Low in a robot's face sit a camera and four twin ultrasonic rangers; one part shall hold them all. Datum: centre line, back of the front panel (y = 0, +y inward), top of the sill rail (z = 0).

- Rail: rear face at y = 17.5, with a slot for M5 nuts at z = -10
- Panel, 2 mm thick: a barrel-shaped opening, 114 wide, 86 at top and bottom, 54 high, centred at z = 31
- Camera there: 80 x 38, ears seated 11.5 behind its face, 2.9 mm tapping screws at x = ±47; two bars, 64 x 6, stand 3.5 proud at z = 21 and 41
- Rangers: cans of 16, 12 long, 26 apart in height about z = 25.5, on upright boards 20 wide and 45 high. Two look ahead at x = ±79.5; two look 25 degrees outward through x = ±119.5

A window begins at z = 62, upright bars at x = ±150. Rain, light loads. Ten yearly.

Three viewing directions, a barrel-shaped front and pockets from behind would mean several machined pieces or an expensive mould. At ten a year I print it in one piece of PA12.

The body is a plate 276 mm wide and 61 mm high, standing on the rail and staying 1 mm below the window. Its back lies at y = 11, so the camera's ears seat there while its face lies within the panel's thickness. A barrel-shaped nose fills the panel's opening with a 0.5 mm gap and ends 2 mm proud, with a 1.5 mm rounded edge. Two slots let the camera's bars through. They leave 0.3 mm open round each bar, and through this alone rain would creep past the camera to the inside. So the pocket leaves 0.5 mm between the camera's face and the nose for silicone: a 1.5 mm bead is laid on the face, round the foot of each bar, before the camera goes in from behind. The camera's screws squeeze it to a closed ring, and what comes out in front is wiped off.

The rangers sit in 16.5 mm bores, set in silicone, which holds them, keeps the rain out and peels off for a change. The outer pairs have their own thick seats, turned 25 degrees, so each board lies flat. The camera's screws cut into 2.3 mm pilot holes.

Two 5 mm tabs reach down behind the rail at x = ±30, where an M5 screw each holds the part from inside.

CAD program (OpenSCAD, mm):

```openscad
// Sensor holder. Fills the barrel-shaped opening, and holds the low camera and the four rangers.

$fn = 96;
eps = 0.01;

SIDES = [1, -1];

CLEAR_5 = 5.5;
PILOT_D = 2.3;
HALF = 185;
PROFILE = 20;
MID = HALF - PROFILE / 2;
INNER = HALF - PROFILE;
BASE_Z = 90;
SILL_Z = BASE_Z + PROFILE;
BAR = 15;
BAR_OUT = MID + BAR / 2;
SEAM = 0.5;
SMILE = [228, 207, 177];
PANE_LAP = 5;
NOSE_W = 114;
NOSE_TOP_W = 86;
NOSE_H = 54;
NOSE_Z = 141;
NOSE_BAR = [64, 6];
NOSE_BAR_PITCH = 20;
NOSE_CAMERA = [80, 38, 21];
NOSE_SCREW_X = 47;
SONAR_X = 79.5;
SIDE_SONAR_X = 119.5;
SONAR_Z = 135.5;
SONAR_PITCH = 26;
SONAR_D = 16;
SONAR_TURN = 25;
HOLDER_T = 11;
HOLDER_TAB_X = 30;
NOSE_FILLET = 1.5;

top = SMILE[2] - PANE_LAP - 1 - SILL_Z;

// A frame that faces ahead; its heights count from that far below the piece's origin.
module upright(height = 0) {
    translate([0, 0, -height]) rotate([90, 0, 0]) children();
}

module block(x0, x1, y0, y1, z0, z1) {
    translate([x0, y0, z0]) cube([x1 - x0, y1 - y0, z1 - z0]);
}

module rod(d, low, high) {
    translate([0, 0, low]) cylinder(d = d, h = high - low);
}

module slab(low, high) {
    translate([0, 0, low]) linear_extrude(high - low) children();
}

module oblong(w, h, r) {
    hull()
        for (i = SIDES, j = SIDES)
            translate([i * (w / 2 - r), j * (h / 2 - r)]) circle(r);
}

// The barrel-shaped opening of the low camera.
module nose_outline(less = 0) {
    top_x = NOSE_TOP_W / 2 - less;
    wide = NOSE_W / 2 - less;
    high = NOSE_H / 2 - less;
    bulge = wide - top_x;
    r = (high * high + bulge * bulge) / (2 * bulge);
    translate([0, NOSE_Z])
        intersection() {
            hull()
                for (s = SIDES) translate([s * (wide - r), 0]) circle(r);
            square([2 * wide + 2, 2 * high], center = true);
        }
}

// The nose plug, with its front rim rounded.
module nose(low, high, r) {
    hull()
        for (a = [0 : 7.5 : 90])
            slab(low, high - r + r * sin(a))
                offset(delta = -r * (1 - cos(a))) nose_outline(SEAM);
}

module side_sonars() {
    for (s = SIDES)
        translate([s * (SIDE_SONAR_X - 9), 16, SONAR_Z - SILL_Z])
            rotate([0, 0, s * SONAR_TURN])
                upright() children();
}

difference() {
    union() {
        block(-138, 138, 0.2, HOLDER_T, 0, top);
        upright(SILL_Z) nose(-1, 4, NOSE_FILLET);
        for (x = [-HOLDER_TAB_X, HOLDER_TAB_X]) {  // tabs that reach behind the sill
            block(x - 10, x + 10, HOLDER_T - 1, BAR_OUT - INNER + 5, 0, 6);
            block(x - 10, x + 10, BAR_OUT - INNER, BAR_OUT - INNER + 5, 2 - PROFILE, 6);
        }
        side_sonars() slab(0, 11) square([22, 49], center = true);
    }

    upright()
        for (s = SIDES)
            translate([s * HOLDER_TAB_X, -PROFILE / 2]) rod(CLEAR_5, -2 * PROFILE, 0);

    side_sonars()
        for (s = SIDES)
            translate([0, s * SONAR_PITCH / 2]) rod(SONAR_D + 0.5, -eps, 30);

    upright(SILL_Z) {
        for (i = SIDES, j = SIDES)
            translate([i * SONAR_X, SONAR_Z + j * SONAR_PITCH / 2])
                rod(SONAR_D + 0.5, -HOLDER_T - eps, 0);

        // leaves 0.5 before the camera's face, for a bead of silicone round each bar
        translate([0, NOSE_Z])
            slab(-HOLDER_T - eps, 1) oblong(NOSE_CAMERA[0] + 0.6, NOSE_CAMERA[1] + 0.6, 3);

        for (s = SIDES)
            translate([0, NOSE_Z + s * NOSE_BAR_PITCH / 2])
                slab(0, 5) oblong(NOSE_BAR[0] + 0.6, NOSE_BAR[1] + 0.6, (NOSE_BAR[1] + 0.6) / 2);

        for (s = SIDES)
            translate([s * NOSE_SCREW_X, NOSE_Z]) rod(PILOT_D, -HOLDER_T - eps, -2);
    }
}
```
